- Function: the axle on which the lever of one breaker pole rocks.
- Lugs: two, 4 mm thick, welded to the frame, with 12.2 mm holes. Their outer faces are 44 mm apart.
- Lever: an unhardened steel hub with a 12 mm bore, 35 mm long, centred between the lugs. It swings 11.6° and back in each of 10,000 operations.
- Load: 2.8 kN across the pin with the breaker closed, shared by both lugs.
- Fitting: after the frame is welded and painted. At the outer poles the pin goes in endways through a 26 mm hole in the side wall, in line with the lugs. It must come out again for repair and must not work loose under the shocks of switching.
- Surroundings: indoor air, under the pole deck, out of sight in service.
- Yearly need: 9,000.

The hub rocks on this pin under load for the whole life, so the pin gets the hard surface: 16MnCr5, turned and case-hardened. The softer hub then runs on a surface that wears little.

Its 11.95 mm shank runs with 0.05 mm of play in the hub. Strength is ample: 2,800 / (2 × 112 mm²) = 12.5 MPa in shear, and 1,400 / (4 × 11.95) = 29 MPa on each lug.

A 17 mm head, 3 thick, stops it at one lug and still passes the 26 mm hole in the wall. The 0.5 mm radius under the head avoids a sharp corner in the hardened steel, and the grip allows for it.

At the far end a 3.2 mm cross hole takes a split pin behind a 2.5 mm washer. Its bent legs can't be shaken out, yet it can be pulled for repair. A 0.6 mm chamfer at this end helps the pin find the second lug.

The model, in build123d:

```python
"""Pivot pin."""

from build123d import *

PLATE = 4
ARM_T = 5
ARM_GAP = 25
PLAY = 0.5  # sideways, between plates that pass each other
LUG_X = ARM_GAP / 2 + ARM_T + PLAY  # inner faces of the lever lugs


def outline(corners):
    """A polygon; a third number rounds that corner."""
    with BuildSketch() as sketch:
        Polygon(*[c[:2] for c in corners], align=None)
        for c in corners:
            if len(c) > 2:
                fillet(sketch.vertices().sort_by_distance((c[0], c[1], 0))[0], c[2])
    return sketch.sketch


def half_section(corners):
    """An outline of (radius, z) to revolve."""
    return Plane.XZ * outline(corners)


def stepped(z, *steps):
    """The half section of a shaft that starts at z, from (diameter, length)."""
    corners = [(0, z)]
    for d, length in steps:
        corners += [(d / 2, z), (d / 2, z + length)]
        z += length
    return half_section(corners + [(0, z)])


def rims(builder, *levels):
    """The round edges at both ends of a turned piece, or at these of its levels."""
    groups = builder.edges().filter_by(GeomType.CIRCLE).group_by(Axis.Z)
    return [edge for level in levels or (0, -1) for edge in groups[level]]


def inner_rims(builder, *levels):
    return [min(rims(builder, level), key=lambda edge: edge.radius) for level in levels]


def cross_hole(d, z, angle=0, length=200):
    with Locations(Pos(0, 0, z) * Rot(0, 0, angle) * Rot(0, 90, 0)):
        Cylinder(d / 2, length, mode=Mode.SUBTRACT)


WASHERS = {4: (4.3, 9, 0.8), 5: (5.3, 10, 1), 6: (6.4, 12, 1.6), 10: (10.5, 20, 2), 12: (13, 24, 2.5), 20: (21, 37, 3)}  # ISO 7089
SPLIT_PIN = 3.2
RUN = 0.05
ROOT_R = 0.5


def split_pin_z(d, grip):
    return grip + WASHERS[d][2] + SPLIT_PIN / 2


PIVOT_GRIP = 2 * (LUG_X + PLATE) + 0.2
d = 12
grip = PIVOT_GRIP

with BuildPart() as pin:
    revolve(stepped(-3 - ROOT_R / 2, (d + 5, 3), (d - RUN, split_pin_z(d, grip) + 4.5)), Axis.Z)
    fillet(inner_rims(pin, 1), ROOT_R)
    chamfer(rims(pin), 0.6)
    cross_hole(SPLIT_PIN, split_pin_z(d, grip), 90)

result = pin.part
```
